If a robot arm swings past its end, a steel slider runs down a channel and must be stopped by a piece that is wrecked in doing so. You design this sacrificial piece. It must absorb 6.4 kJ within 80 mm, at a fairly even force, from a flat slider face 72 wide and 45 high.

The channel is 72.2 mm wide and 45.2 high. From its closed end to the slider's face, where the blow starts, there are 125 mm. For about the first 100 mm after the closed end the channel is open below; from there onwards it has a floor, sunk by 12 mm over a width of 52. From 14 mm onwards a 49 mm slot opens the roof. An M6 screw passes vertically through the channel from below, 7 mm from the closed end, to hold the piece up and keep it in place. Two per robot, 800 a year; a used one is thrown away.

A round tube that folds up like a concertina gives a nearly even force and costs little to replace. I take S235 tube, 45 mm outside with a 4.5 mm wall, sawn to 125 mm. Its mean folding force is about 6 x 240 MPa x 4.5 x √(40.5 x 4.5) = 87 kN. Over 74 mm that is 6.4 kJ, only 6 mm inside the 80 allowed, so a sample from each tube batch should be crushed. That should be done in the channel itself, since the folds swell into the slot and the sunk floor as they move with the slider, and may catch on the edges.

Before it folds, a plain tube would resist with about 135 kN. A 12 mm hole drilled through both walls, 14 mm from the struck end, cuts this to about 109 kN. It also starts the first fold where the floor and roof leave room for it. A 6.6 mm hole 7 mm from the other end takes the retaining screw. It weakens the tube less, so the folding does not start there.

CAD program (FreeCAD, mm):

```python
"""Crush tube."""

import FreeCAD as App
import Part
from FreeCAD import Vector

CLEAR = {3: 3.4, 4: 4.5, 5: 5.5, 6: 6.6, 8: 9, 10: 11, 12: 13.5, 16: 17.5, 20: 22, 24: 25}  # ISO 273
CRUSH_TUBE = (36, 45, 125)  # bore, outside diameter, length
CRUSH_SCREW = 6  # class 10.9, with threadlocker
CRUSH_SCREW_AT = 7
CRUSH_TRIGGER = (12, 14)  # two holes near the struck end start the first fold

bore, d, wide = CRUSH_TUBE
ahead = Vector(1, 0, 0)

tube = Part.makeCylinder(d / 2, wide, Vector(0, 0, 0), ahead)
tube = tube.cut(Part.makeCylinder(bore / 2, wide, Vector(0, 0, 0), ahead))
tube.rotate(Vector(0, 0, 0), ahead, 90)  # keeps the seams clear of the holes

# each hole goes through both walls
holes = (
    ("screw", CLEAR[CRUSH_SCREW], CRUSH_SCREW_AT),
    ("trigger", CRUSH_TRIGGER[0], wide - CRUSH_TRIGGER[1]),
)
for name, hole_d, x in holes:
    tube = tube.cut(Part.makeCylinder(hole_d / 2, d + 2, Vector(x, 0, -d / 2 - 1)))

result = tube
Part.show(result)
```
